- Body of a hand-set oxygen needle valve on a cutting machine; 1,000 a year.
- Datum: where the upright gas line crosses the level needle axis.
- Below: a supply tube, 7.5 mm outside and 4 bore, brazed in, its end 7 mm under the datum.
- Above: a hose union, M12 × 1.25 right-hand, 60° cone, 4 mm bore. Its nut is 14 mm across flats and covers 6.5 mm of thread.
- To the side: a needle housing, brazed in. Its 8.9 mm spigot ends 4 mm from the datum and its 13 mm shoulder stands at 8.5.
- Needle: 12° cone, 3 mm across at 0.7 mm beyond the datum when shut; 4 mm stem behind; lifts 2.5 mm.
- 4 bar, must shut tight by hand, oil-free.

Two lines cross here, and a ball gives both enough metal in little space. It is 17 mm across, turned from both ends of C360 bar. Bar has no casting pores to leak, and brass lets the steel needle bed into its seat.

From the side, a 9 mm bore takes the needle housing, then a 7 mm chamber leaves 26 mm² round the 4 mm stem, well above the seat's 7 mm². The seat is a reamed 3 mm hole. It ends blind, with 2.6 mm of wall beyond its drill point.

Gas must enter behind the seat and leave in front of it, so two slanting 3 mm ways join the upright bores to the two sides. Both are drilled through the end bores and need no plugs.

The foot has a socket 7.6 mm wide and 5 deep for the supply tube. The top ends 18 mm up, which keeps the union nut clear of the ball.

The model, in CadQuery:

```python
"""Valve body."""

from math import radians, sqrt, tan
import cadquery as cq

POINT = 0.3  # height of a 118 degree drill point, in diameters

HOSE_THREAD = 12
HOSE_SCREWED = 8
HOSE_BORE = 4
HOSE_MOUTH = 8.5
HOSE_SHANK = 7.5
SPIGOT_IN = 5
SOLDER_GAP = 0.1
VALVE_BALL_D = 17
VALVE_NECK_D = 12
VALVE_END = 18
VALVE_SEAT_D = 3
CHAMBER_D = 7
CHAMBER_X = 0.5
VALVE_FOOT = 12  # below the datum; leaves 9 of the supply tube bare between this foot and the nut at the tube's lower end
BONNET_SPIGOT = 9
BONNET_X = 4

BALL_NECK = sqrt(VALVE_BALL_D ** 2 - VALVE_NECK_D ** 2) / 2
MOUTH_DEPTH = (HOSE_MOUTH - HOSE_BORE) / 2 / tan(radians(30))


def drill(start, end, d):
    """A drill in the XZ plane, full width from 0.5 before start up to end, with its point beyond."""
    way = cq.Vector(*end) - cq.Vector(*start)
    depth = way.Length
    return (
        cq.Workplane(cq.Plane(origin=start, xDir=way, normal=(0, 1, 0)))
        .polyline([(-0.5, 0), (-0.5, d / 2), (depth, d / 2), (depth + POINT * d, 0)])
        .close()
        .revolve(360, (0, 0, 0), (1, 0, 0))
    )


valve = (
    cq.Workplane("XZ")
    .moveTo(0, -VALVE_FOOT)
    .lineTo(VALVE_NECK_D / 2 - 0.5, -VALVE_FOOT)
    .lineTo(VALVE_NECK_D / 2, -VALVE_FOOT + 0.5)
    .lineTo(VALVE_NECK_D / 2, -BALL_NECK)
    .threePointArc((VALVE_BALL_D / 2, 0), (VALVE_NECK_D / 2, BALL_NECK))
    .lineTo(VALVE_NECK_D / 2, VALVE_END - HOSE_SCREWED - 2.5)
    .lineTo(5, VALVE_END - HOSE_SCREWED - 2.5)
    .lineTo(5, VALVE_END - HOSE_SCREWED)
    .lineTo(HOSE_THREAD / 2, VALVE_END - HOSE_SCREWED)
    .lineTo(HOSE_THREAD / 2, VALVE_END - 0.8)
    .lineTo(HOSE_THREAD / 2 - 0.8, VALVE_END)
    .lineTo(0, VALVE_END)
    .close()
    .revolve(360, (0, 0, 0), (0, 1, 0))
)

valve_mouth = (
    cq.Workplane("XZ")
    .polyline([
        (0, VALVE_END - MOUTH_DEPTH),
        (HOSE_BORE / 2, VALVE_END - MOUTH_DEPTH),
        (HOSE_MOUTH / 2, VALVE_END),
        (0, VALVE_END),
    ])
    .close()
    .revolve(360, (0, 0, 0), (0, 1, 0))
)
valve = valve.cut(valve_mouth)

SIDE = (VALVE_BALL_D / 2, 0, 0)
VALVE_END_HOLES = [
    ((0, 0, VALVE_END), (0, 0, VALVE_END - 6.5), HOSE_BORE),
    ((0, 0, -VALVE_FOOT), (0, 0, SPIGOT_IN - VALVE_FOOT), HOSE_SHANK + SOLDER_GAP),
]
VALVE_HOLES = [
    (SIDE, (BONNET_X, 0, 0), BONNET_SPIGOT),
    (SIDE, (CHAMBER_X, 0, 0), CHAMBER_D),
    (SIDE, (-5, 0, 0), VALVE_SEAT_D),
    ((-2, 0, SPIGOT_IN - VALVE_FOOT), (-4.3, 0, -0.5), VALVE_SEAT_D),
    ((0, 0, VALVE_END - 3), (2.4, 0, 2.2), VALVE_SEAT_D),
]
for start, end, d in VALVE_END_HOLES + VALVE_HOLES:
    valve = valve.cut(drill(start, end, d))

result = valve
```
